- This plate is the inboard face of a hollow side wall on a container carrier, beside a wheel.
- Datum: the axle's centre plane at the wall's lower edge; u runs toward the vehicle's middle, v up.
- Wheel arch lining: level at v = 245 from u = 0 to 515, then down to u = 930 at v = 0.
- Next wall plates meet it at u = 0 and u = 2,967.
- Inboard face: a 200 x 200 cross beam ends on it, centred at u = 1,449, v = 100. The deck meets it at v = 200 to 205, from u = 600 on.
- Outboard face: ribs at u = 1,354 and 1,544.
- Top: a sloping container guide stands on it at v = 380.
- An antenna lead in a 30 mm grommet passes at v = 100, at u = 1,175 in two places on the vehicle and at u = 2,175 in the other two.
- A container corner may push the guide outward with 80 kN (estimate); the ribs take most of it.
- Cutting table: 3 m. Salt air.
- 120 a year.

Everything that meets this wall does so in one plane, so it stays a flat laser-cut plate, 2,967 x 380, which just fits the 3 m table. With 6 mm of S355 it can be welded to the beam, deck, ribs and guide, and it ties each rib to the beam's wall behind it.

The lower corner is cut away along the arch: 515 mm level at the crown, then a slope to 930 at the foot. Over the crown, 135 mm of plate remains to carry the guide past the wheel.

Both lead holes are cut in every plate. As the plate has no fold, turning it over serves the other side, and one blank fits all four places. The price is that each place uses only one of the holes; the other needs a blanking plug to keep the weather out of the wall.

The model, in OpenSCAD:

```openscad
// Arch inner wall.

$fn = 96;

AXLE_Y = 4375;
DECK_Z = 1635;
SILL_Z = 1435;
BEAM_H = DECK_Z - SILL_Z;
SEAM_Y = 1408;
WALL_T = 6;
INNER_TOP = 1815;
// half lengths below and above, and the crown's height
ARCH_FOOT = 930;
ARCH_CROWN = 515;
ARCH_Z = 1680;
RADIO_LEAD_YS = [-3200, 2200];
RADIO_LEAD_HOLE = 30;

// A flat plate with holes [u, v, d], with z = 0 in the middle of its thickness.
module plate(t, corners, holes = []) {
    linear_extrude(height = t, center = true)
        difference() {
            polygon(corners);
            for (hole = holes)
                translate([hole[0], hole[1]])
                    circle(d = hole[2]);
        }
}

length = AXLE_Y - SEAM_Y;
holes = [for (y = RADIO_LEAD_YS) [AXLE_Y - abs(y), BEAM_H / 2, RADIO_LEAD_HOLE]];

plate(WALL_T, [
    [0, ARCH_Z - SILL_Z],
    [ARCH_CROWN, ARCH_Z - SILL_Z],
    [ARCH_FOOT, 0],
    [length, 0],
    [length, INNER_TOP - SILL_Z],
    [0, INNER_TOP - SILL_Z]
], holes);
```
